- Joins a fork-truck pocket to a robot's turning column. Two feet share one pocket.
- Datum: the column's flat deck, and the pocket's upright side face.
- Column: two M16 threads through a 22 mm deck, 48 apart, on a line 25 in from the pocket's face.
- Pocket: a steel tube, 200 wide, screwed on from its inside with two M16, one above the other, 43 and 103 above the deck, midway between the deck threads.
- Load: when the robot is lifted, each foot takes about 4 kN upward at the pocket's middle, 100 outside its face.
- Indoors; dust and splashes.
- 1,600 a year, two per robot.

The lift tries to tip the foot off the deck about its inner edge. A depth of 60 mm puts that edge 35 mm behind the deck screws. Together they then pull 4 x 160 / 35 = 18 kN, or 9 kN each, which is light for M16.

Such a block needs no shaping. It is sawn 120 mm long from 80 x 60 flat bar in S235, then drilled, tapped and painted.

Two 17.5 holes run down the full height, so the deck screws are driven from above. The two M16 threads for the pocket enter the side face between them, 28 mm deep. At 80 mm wide there are still 7 mm of steel between the crossing holes, and the outer walls are 7 mm too.

The model, in CadQuery:

```python
"""Fork foot."""

import math
import cadquery as cq

PITCH = {3: 0.5, 4: 0.7, 5: 0.8, 6: 1, 8: 1.25, 10: 1.5, 12: 1.75, 16: 2, 20: 2.5, 24: 3}
CLEAR = {3: 3.4, 4: 4.5, 5: 5.5, 6: 6.6, 8: 9, 10: 11, 12: 13.5, 16: 17.5, 24: 26}


def tap_drill(d):
    return round(d - PITCH[d] + 0.001, 1)


def pair(distance):
    return (-distance / 2, 0), (distance / 2, 0)


FLOOR_Z = 420
FORK_Z = 493
FORK_FOOT = (80, 60, 120)
FORK_ROWS = (-30, 30)
FOOT_BOLTS = tuple((u, -25) for u, _ in pair(48))


def tapped_hole(d, depth, point=140):
    """A blind tapped hole from the origin along -Y, with the drill's point."""
    r, core = d / 2, tap_drill(d) / 2
    drill_depth = depth + 3 * PITCH[d]  # How deep the drill's full diameter goes.
    tip = core * math.tan(math.radians(90 - point / 2))
    return (
        cq.Workplane("XY")
        .polyline([(0, 0.5), (r, 0.5), (r, -depth), (core, -depth), (core, -drill_depth), (0, -drill_depth - tip)])
        .close()
        .revolve(360, (0, 0), (0, 1))
    )


piece = cq.Workplane("XY", origin=(0, -FORK_FOOT[1] / 2, 0)).box(*FORK_FOOT, centered=(True, True, False))

# Column
piece = (
    piece.faces(">Z")
    .workplane(origin=(0, 0, FORK_FOOT[2]))
    .pushPoints(FOOT_BOLTS)
    .hole(CLEAR[16])
)

# Fork pocket
for z in FORK_ROWS:
    piece = piece.cut(tapped_hole(16, 28).translate((0, 0, FORK_Z - FLOOR_Z + z)))

result = piece
```
